Ten triaxial cables and one switch lead leave the dark box of a wafer prober through its rear. Your panel closes the window there and holds their connectors.

The window is 270 × 22 mm in 3 mm sheet; around its centre, 350 × 60 mm of the outside is flat and free. The sheet can be given threads where you need them.

The ten adapters have a 12.7 mm threaded neck, 8 mm long, with one flat 5.65 mm from the axis. A 17 mm flange stays outside. The inner end, whose bayonet lugs reach 5.5 mm from the axis, is pushed in through the panel. A nut 16 mm across flats and 2.8 mm high goes on behind. The switch's socket has a 16 mm neck and a 19 mm flange inside.

Cables are twisted on and off by hand, and their weight is carried elsewhere. The adapters' shells must be earthed through the panel to the box, which is earthed but painted, and no light may enter. Expect 100 a year.

Twisting a bayonet plug would soon loosen an adapter in a round hole. So each has a D-shaped hole, 12.9 mm wide with its flat 5.75 mm from the centre, which holds the neck's flat. The lugs, at 5.5 mm, still pass through.

Such holes cost nothing extra by laser, and a separate flat panel is easier to cut and fit with connectors than the box itself. It is 3 mm 5052 aluminium, left bare because paint would insulate the adapters' shells. Panel and nut take 5.8 mm of the 8 mm neck.

The eleven holes stand in one row at 24 mm pitch. The nuts measure 18.5 mm over their corners, so 5.5 mm remains between them, and they fit the 22 mm window. The end hole, 16.2 mm, is for the switch's socket.

At 310 × 44 mm the panel laps the window by 20 mm at the ends and 11 mm above and below, against light. Four M4 screws hold it at the corners. As the box's paint lies under the panel, they also earth it, through steel nuts pressed into the sheet; keep paint out of their threads.

The part in CadQuery (millimetres):

```python
"""Feedthrough panel."""

import cadquery as cq


def grid(xs, ys):
    return [(x, y) for x in xs for y in ys]


def span(size, middle=0):
    return (middle - size / 2, middle + size / 2)


def row(count, pitch, middle=0):
    return [middle + (k - (count - 1) / 2) * pitch for k in range(count)]


CLEAR = {3: 3.4, 4: 4.5, 5: 5.5, 6: 6.6, 8: 9, 10: 11}
NECK_PLAY = 0.2  # of a threaded neck in its panel
HOOD_T = 3
SOCKET_D = 16
FEED_PANEL = (310, 44)
FEED_XS = row(11, 24)
ADAPTER_D = 12.7
ADAPTER_FLAT = 5.65
FEED_SCREWS = grid(span(294), span(28))

# a D-hole for each needle's triaxial adapter
flats = (
    cq.Workplane("XY")
    .pushPoints(grid(FEED_XS[1:], [ADAPTER_FLAT + NECK_PLAY / 2 + 1]))
    .rect(ADAPTER_D, 2)
    .extrude(HOOD_T)
)
d_holes = (
    cq.Workplane("XY")
    .pushPoints(grid(FEED_XS[1:], [0]))
    .circle((ADAPTER_D + NECK_PLAY) / 2)
    .extrude(HOOD_T)
    .cut(flats)
)

panel = (
    cq.Workplane("XY")
    .box(*FEED_PANEL, HOOD_T, centered=(True, True, False))
    .edges("|Z")
    .fillet(3)
    .faces(">Z")
    .workplane(origin=(0, 0, HOOD_T))
    .pushPoints([(FEED_XS[0], 0)])
    .hole(SOCKET_D + NECK_PLAY)  # for the interlock
    .pushPoints(FEED_SCREWS)
    .hole(CLEAR[4])
    .cut(d_holes)
)

result = panel
```
